Sixteen screw heads show under the collar of a robot's elbow column, and this part hides them behind a rim that continues the collar. The column is aluminium. Its collar is Ø100 and ends at z = 0, facing down. Below that is a land of Ø90.08, 5 mm high, and at z = -5 the face on which the M4 heads bear. The heads are Ø7 and 4 mm high, on Ø76. The neck goes on downward at Ø65, and the next cover is 45 mm below the collar. The part is fitted from below before the screws, which must still go in past it, and must not work loose as the elbow starts and stops. It carries no load but its own weight. Indoor air, visible from below, 300 a year.

A plain ring is enough, turned from 6061 tube so that little metal is cut away, and painted black.

Outside it is Ø100, flush with the collar. The bore is 90 mm, so it goes onto the 90.08 mm land with a press of 0.08 mm. Even if the ring took all of that stretch, the stress would be 0.08 / 90 × 69,000 = 61 MPa, far below the yield of 6061-T6. It needs no screw or glue, and the same metal on both sides keeps the press as the joint warms.

The ring is 10 mm high. The upper half grips the land; the lower half hangs past the screw heads and ends 1 mm below them. Between bore and heads 3.5 mm stays free, so the screws go in with the ring in place.

Both ends of the bore have a 0.5 mm lead-in, so it starts straight. The lower outer edge, which can be seen and touched, has a 1 mm chamfer.

The model, in CadQuery:

```python
"""Collar ring. The end of the collar, z = 0 in the brief, is at z = -45 here."""

import cadquery as cq

LEAD_IN = 0.5

COLLAR = 100
COLLAR_END = -55
COLLAR_RING_BORE = 90
COLLAR_RING_TOP = -45

result = (
    cq.Workplane("XY", origin=(0, 0, COLLAR_END))
    .circle(COLLAR / 2)
    .circle(COLLAR_RING_BORE / 2)
    .extrude(COLLAR_RING_TOP - COLLAR_END)
    .faces("<Z")
    .edges(cq.selectors.RadiusNthSelector(-1))
    .chamfer(1)
    .faces("|Z")
    .edges(cq.selectors.RadiusNthSelector(0))
    .chamfer(LEAD_IN)
)
```
